The belly cover closes a toy quadcopter from below, carries its two rear arms and houses a warm video board. Datum: centre line, midway between the rotors, on the floor; y aft, z up, mm.

- Lower shell: joint z 12.3; 3 mm posts down to z 3.5 at (±6.1, -11), (±7.5, 14), for screws from below.
- Rear arms: 7.4 wide, pivots (±14.6, 23.3), bore 4.4, roots z 3.5 to 8.6. They open 25° behind square and fold 105° forward. Each retaining disc has two screws, 6.9 inboard and ±3.4 along y, its ears seated at z 7.6. A detent 3 wide pushes inboard with 12.7 N.
- Video board: 19 x 21.4, centre y 1.5, underside z 7; screws (-7.3, -7), (7.3, 10).
- Downward camera: 8 x 8, lens 4, at (0, 21).
- Battery latch: 12 wide, catches at y 32.6, z 11.8 to 12.3.
- A driver must reach screws above at (±5, 28.2).

Rotor wash is available for cooling. 30,000 a year, from a tool that opens vertically.

I make the cover as one ABS tub with walls of about 1 mm and a 1.1 mm floor, open upward so that the sensor, board and arms all go in from above.

The arms turn on 4.2 mm posts. Their side openings leave little wall to stop them, so I add a cored buttress for the open position and a fin at y 6 for the folded one. A trough with a closed end guides each detent and takes its spring.

For cooling, ten slots of 6 x 1.2 mm go through the floor under the board. Eight notches in each side, 1.3 mm wide, let the rotor wash pass. The notches run up to the rim, so the tool forms them without a slide.

Low sockets fit round the lower shell's posts and locate the cover before its screws go in. A 1 mm sill at y 32.6 catches the battery latch. It runs down to z 10.1, where it meets the sloping rear wall: a flat underside at z 10.7 would overhang that wall by 0.2 mm and lock on the tool's core. A raised frame seats the camera over its window, and two 3.3 mm holes let the driver through.

The part in build123d (millimetres):

```python
"""Belly cover."""

import functools
import math
from build123d import *

TRACK, WHEELBASE = 118, 88  # between the rotor axes
DROP = 20  # the rear arms lie so much lower, and fold under the front ones
ARM_LENGTH, ARM_SWEEP = 49, 25
FOLD = 105
ARM_Z = 22  # underside of a front arm
PIVOT_X = TRACK / 2 - ARM_LENGTH * math.cos(math.radians(ARM_SWEEP))
PIVOT_Y = WHEELBASE / 2 - ARM_LENGTH * math.sin(math.radians(ARM_SWEEP))
WALL, DRAFT, PLAY = 1, 1, 0.1  # play is a side
PILOT = 1.1
CLEAR = 1.5
BOSS = 3
HEAD = 2.6
BELLY_Z = 2.4
BAY_Z = 12.3
CHIN_Z = 22.4
FLOOR = 1.1
TAIL_Y = 34
BAY_FOOT = [(9.3, -18), (12.65, -8.2), (12.65, TAIL_Y + 0.15)]
BELLY_FOOT = [(7.3, -14), (10.6, -7), (10.6, 31)]
BAY_ROOF = 23.6
HIP_R = 6
BUTTRESS, BUTTRESS_CORE, FIN_Y = [(0, 3), (8, 3), (8, 6.3), (0.8, 10.3), (-1.5, 8)], [(1.3, 6.1), (4, 5), (5.6, 5), (5.6, 6.2), (1.3, 8.6)], 6
SHELL_SCREWS = [(13.2, -31.8, CHIN_Z), (5, 28.2, BAY_ROOF)]  # x, y, z of the head
BELLY_SCREWS = [(6.1, -11), (7.5, 14)]
SIDE_VENTS = (-14.5, 2.5, 8, 1.3, 4)  # beside the video board: first y, pitch, count, width, depth
VIDEO_Y = 1.5
VIDEO_Z = 7
VIDEO_SCREWS = [(-7.3, -7), (7.3, 10)]
FLOW_Y, FLOW = 21, (8, 3.2, 4)  # side, height, lens
LATCH_X = 6
SILL_Y = 32.6
ARM_HALF = 3.7
ROOT_LOW, ROOT_TOP = 1.5, 6.6  # above the arm's underside; the root stands on this cover's floor
RAMP = (6.3, 8.2)  # where the underside steps up to the root
ROOT_BORE = 4.4
DISC_T, DISC_EARS = 1.1, [(-6.9, -3.4), (-6.9, 3.4)]
DETENT_R = 1.5
DETENT_END = 9.35
DETENT_FLOOR = ROOT_LOW - ROOT_TOP - PLAY


def lean(height, angle=DRAFT):
    return abs(height) * math.tan(math.radians(angle))


def polar(r, angle):
    return r * math.cos(math.radians(angle)), r * math.sin(math.radians(angle))


def mirrored(half):
    """A closed outline, anticlockwise, from its right half."""
    return [*half, *[(-u, v) for u, v in reversed(half)]]


def box_outline(x0, x1, y0, y1):
    return [(x0, y0), (x1, y0), (x1, y1), (x0, y1)]


def inset(points, by):
    """An anticlockwise outline moved inward, by one distance or by one for each corner."""
    moved = []
    for k, p in enumerate(points):
        a, b = (Vector(p) - Vector(points[k - 1])).normalized(), (Vector(points[(k + 1) % len(points)]) - Vector(p)).normalized()
        step = (by[k] if isinstance(by, list) else by) / (1 + a.dot(b))
        moved.append((p[0] - (a.Y + b.Y) * step, p[1] + (a.X + b.X) * step))
    return moved


def level(points, z):
    return Wire.make_polygon([(x, y, z[k] if isinstance(z, list) else z) for k, (x, y) in enumerate(points)])


def stack(*wires):
    return Solid.make_loft(list(wires), ruled=True)


def tapered(points, z0, z1, angle=DRAFT):
    """A prism with that outline at z0, which narrows toward z1."""
    return stack(level(points, z0), level(inset(points, lean(z1 - z0, angle)), z1))


def brick(x0, x1, y0, y1, z0, z1):
    return Solid.make_box(abs(x1 - x0), abs(y1 - y0), abs(z1 - z0), Plane((min(x0, x1), min(y0, y1), min(z0, z1))))


def turned(profile, angle=360, start=0):
    """A profile of (radius, z), revolved about z."""
    return Solid.revolve(Face(Wire.make_polygon([(r, 0, z) for r, z in profile])), angle, Axis.Z).rotate(Axis.Z, start)


def post(x, y, root, tip, d=BOSS, angle=0.6):
    """A drafted boss or core pin, d across at its tip."""
    return Solid.make_cone(d / 2 + lean(tip - root, angle), d / 2, abs(tip - root), Plane((x, y, root), z_dir=(0, 0, tip - root)))


def bore(x, y, z0, z1, d=PILOT):
    return Solid.make_cylinder(d / 2, abs(z1 - z0), Plane((x, y, min(z0, z1))))


def countersunk(x, y, z, through):
    """The hole for a countersunk screw that goes in from below."""
    return Pos(x, y, z) * turned([(0, -0.2), (HEAD / 2, -0.2), (HEAD / 2, 0.1), (CLEAR / 2, 0.1 + (HEAD - CLEAR) / 2), (CLEAR / 2, through), (0, through)])


def pair(shape):
    return [shape, shape.mirror(Plane.YZ)]


def pin(x, y, z, d, high, lead=0.3):
    """A locating pin with a lead-in, rooted a little below z."""
    r = d / 2
    return Pos(x, y, z) * turned([(0, -0.3), (r, -0.3), (r, high - lead), (r - lead, high), (0, high)])


def disc_place(sx, sy):
    return Pos(sx * PIVOT_X, sy * PIVOT_Y, ARM_Z - DROP * (sy > 0) + ROOT_TOP + PLAY) * Rot(0, 0, 90 - 90 * sx)


def swing(sy, z0, z1, less=0.0):
    """What a right arm sweeps as it folds, in plan, drafted from z0 to z1. Its two ends are the stops."""
    half, far = ARM_HALF + 0.06 - less, 30
    folded = [Vector(x, half).rotate(Axis.Z, FOLD) for x in (far, 0)]
    outline = [(0, -half), (far, -half), polar(far * 1.3, FOLD / 2), *[(p.X, p.Y) for p in folded]]
    shape = tapered(outline, z0, z1, 0.6).rotate(Axis.Z, -ARM_SWEEP).translate((PIVOT_X, -PIVOT_Y, 0))
    return shape if sy < 0 else shape.mirror(Plane.XZ)


@functools.cache
def arm_slot(sy, top):
    """The opening for a right arm in the piece below it, open upward."""
    floor = ARM_Z - DROP * (sy > 0) + ROOT_LOW
    return swing(sy, top, floor - 2.2, less=-0.05 * (sy > 0)).cut(bore(PIVOT_X, sy * PIVOT_Y, floor - 3, floor, 2 * RAMP[0] - 0.3))


def pivot_seats(sy):
    """Posts that the arms' roots turn on, troughs for the detents and bosses for the pivot discs, and the pilots in these."""
    posts, pilots = [], []
    floor, mouth, gap, end = DETENT_FLOOR, ARM_HALF + 0.3, DETENT_R + PLAY, DETENT_END + FLOOR
    pivot = pin(0, 0, floor, ROOT_BORE - 2 * PLAY, 1.4).cut(bore(0, 0, floor, 0, ROOT_BORE / 2))
    side = [(-DETENT_END, gap), (-mouth, gap), (-mouth, gap + FLOOR), (-end, gap + FLOOR)]
    trough = tapered([*side, *[(x, -y) for x, y in side[::-1]]], floor - 0.3, -DISC_T, 0.6)
    for sx in (-1, 1):
        place = disc_place(sx, sy)
        posts += [place * pivot, place * trough, *[place * post(x, y, floor - 0.3, -DISC_T) for x, y in DISC_EARS]]
        pilots += [place * bore(x, y, -DISC_T - 3.6, 0) for x, y in DISC_EARS]
    return posts, pilots


def hips(r, z0, z1):
    """The rounded housings of the rear pivots, as one bar across the body."""
    with BuildPart() as bar:
        with BuildSketch(Plane((0, PIVOT_Y, z0))):
            SlotCenterToCenter(2 * PIVOT_X, 2 * r)
        extrude(amount=z1 - z0, taper=DRAFT)
    return bar.part


def belly(wall=0.0):
    foot = inset(mirrored(BELLY_FOOT), 0.9 * wall)
    rim = inset(mirrored(BAY_FOOT), 1.1 * wall)
    return stack(level(foot, BELLY_Z + FLOOR * wall), level(inset(rim, lean(1)), BAY_Z - 1), level(rim, BAY_Z)).fuse(hips(HIP_R - wall, BAY_Z, BELLY_Z + FLOOR * wall))


def belly_slots():
    """The openings for the rear arms, cut square where the walls would run out in feather edges, and the side vents, which let the rotors' wash through."""
    floor = BELLY_Z + FLOOR
    side = tapered(box_outline(9, 16, 15, 21), BAY_Z + 1, floor + 3.5, 0.6)
    first, pitch, count, wide, deep = SIDE_VENTS
    vents = [tapered(box_outline(6.5, 14, y - wide / 2, y + wide / 2), BAY_Z - deep, BAY_Z + 1, -3) for y in (first + pitch * n for n in range(count))]
    return [half for opening in (arm_slot(1, BAY_Z + 1), side, *vents) for half in pair(opening)]


floor = BELLY_Z + FLOOR
posts, pilots = pivot_seats(1)
along_arm = Pos(PIVOT_X, PIVOT_Y) * Rot(0, 0, ARM_SWEEP)
with BuildPart() as cover:
    add(belly())
    add([*pair(along_arm * tapered(BUTTRESS, BAY_Z, BELLY_Z)), *pair(tapered(box_outline(10, 16, FIN_Y - 0.8, FIN_Y + 0.8), BAY_Z, BELLY_Z))])
    add([belly(WALL), *belly_slots(), *pair(along_arm * tapered(BUTTRESS_CORE, BAY_Z, floor, 0.6))], mode=Mode.SUBTRACT)
    add(posts)
    add(brick(-LATCH_X - 1, LATCH_X + 1, SILL_Y, SILL_Y + 1, BAY_Z - 2.2, BAY_Z))  # the latch's sill runs down into the sloping wall, so that it leaves no undercut
    for x, y in VIDEO_SCREWS:
        add([post(x, y, floor - 0.3, VIDEO_Z), post(-x, y, floor - 0.3, VIDEO_Z, 1.6)])
        pilots.append(bore(x, y, VIDEO_Z - 3.7, VIDEO_Z + 1))
    r, rim = BOSS / 2 + PLAY, floor + 0.9
    for x, y in BELLY_SCREWS:  # sockets that locate it on the lower shell's posts
        add(pair(Pos(x, y) * turned([(r, floor - 0.3), (r + 1.1, floor - 0.3), (r + 1.1, rim), (r + 0.3, rim), (r, rim - 0.3)])))
    with BuildSketch(Plane((0, FLOW_Y, floor))):  # seat of the flow sensor
        Rectangle(FLOW[0] + 2.1, FLOW[0] + 2.1)
        Rectangle(FLOW[0] + 0.2, FLOW[0] + 0.2, mode=Mode.SUBTRACT)
    extrude(amount=1.5)
    with BuildSketch(Plane((0, VIDEO_Y, BELLY_Z))):  # vents
        with GridLocations(2.4, 8, 5, 2):
            SlotOverall(6, 1.2, rotation=90)
    extrude(amount=FLOOR, mode=Mode.SUBTRACT)
    add([bore(0, FLOW_Y, BELLY_Z, floor, FLOW[2] + 0.2), *pilots], mode=Mode.SUBTRACT)
    add(pair(bore(*SHELL_SCREWS[1][:2], BELLY_Z, floor, HEAD + 0.7)), mode=Mode.SUBTRACT)  # lets the driver reach the top shell's rear screws
    add([hole for x, y in BELLY_SCREWS for hole in pair(countersunk(x, y, BELLY_Z, FLOOR + 0.1))], mode=Mode.SUBTRACT)

result = cover.part
```
